At a robot's elbow, a post with two rubber buffers stops the outer arm past its range. We need the bracket that carries this post from the elbow's housing.

Datum: the elbow's vertical axis and the housing's lower face.
- Housing: round steel, 170 mm across, 137 mm high.
- Post: 44.45 mm square, turned 45° to the arm's line, its centre 153.9 mm from the axis. It hangs down from the bracket, and its top is 8 mm above the datum.
- Crash load: 20 kN on the post, 29 mm below the datum, square to either of its inward faces.
- The outer arm's stop lug swings past below, up to 9 mm under the datum.

Plan for 100 a year.

The post hangs below the bracket, so a crash bends the bracket both sideways and upward. I use one flat piece of 25.4 mm S235, plasma cut.

The 20 kN splits into 14.1 kN outward and 14.1 kN sideways. Where the horn leaves the housing it is about 87 mm wide. There the upward bending gives 75 MPa, with the underside in tension, the sideways bending 30 MPa and the pull 6 MPa: about 110 MPa before twist.

The inner edge is an arc of 85.2 mm radius, which leaves 0.2 mm round the housing for welding. The sides taper from 87 mm at the housing to 84 mm at the post. Beyond it the edges run in at 45°, parallel to the post's faces, and leave 7.5 mm for the weld. The blunt tip ends 188 mm from the axis. The underside stays 17 mm above the swinging lug.

CAD program (build123d, mm):

```python
"""Stop horn. Z is the elbow's axis, and z = 0 is the horn's underside, 8 mm above the housing's lower face; the post lies toward -Y."""

from math import radians, sin
from build123d import *

ELBOW_RANGE = 135
T25 = 25.4
INCH = 25.4
WELD_GAP = 0.2
ELBOW_BUFFER = (40, 70, 8, 10)
HOUSING_D = 170
ELBOW_STOP = ELBOW_RANGE + 2
ELBOW_POST = 1.75 * INCH
ELBOW_POST_R = (T25 / 2 + ELBOW_BUFFER[1] + ELBOW_POST / 2) / sin(radians(ELBOW_STOP))
HORN_ROOT = 90
HORN_TIP = 84


def polygon(points):
    """A closed outline in the open sketch, whichever way round its points run."""
    turn = sum(a[0] * b[1] - a[1] * b[0] for a, b in zip(points, [*points[1:], points[0]]))
    Polygon(*(points if turn > 0 else points[::-1]), align=None)


half = [(HORN_ROOT / 2, 0), (HORN_TIP / 2, -ELBOW_POST_R), (8, 8 - ELBOW_POST_R - HORN_TIP / 2)]
with BuildPart() as horn:
    with BuildSketch():
        polygon(half + [(-x, y) for x, y in half[::-1]])
        Circle(HOUSING_D / 2 + WELD_GAP, mode=Mode.SUBTRACT)
    extrude(amount=T25)

result = horn.part
```
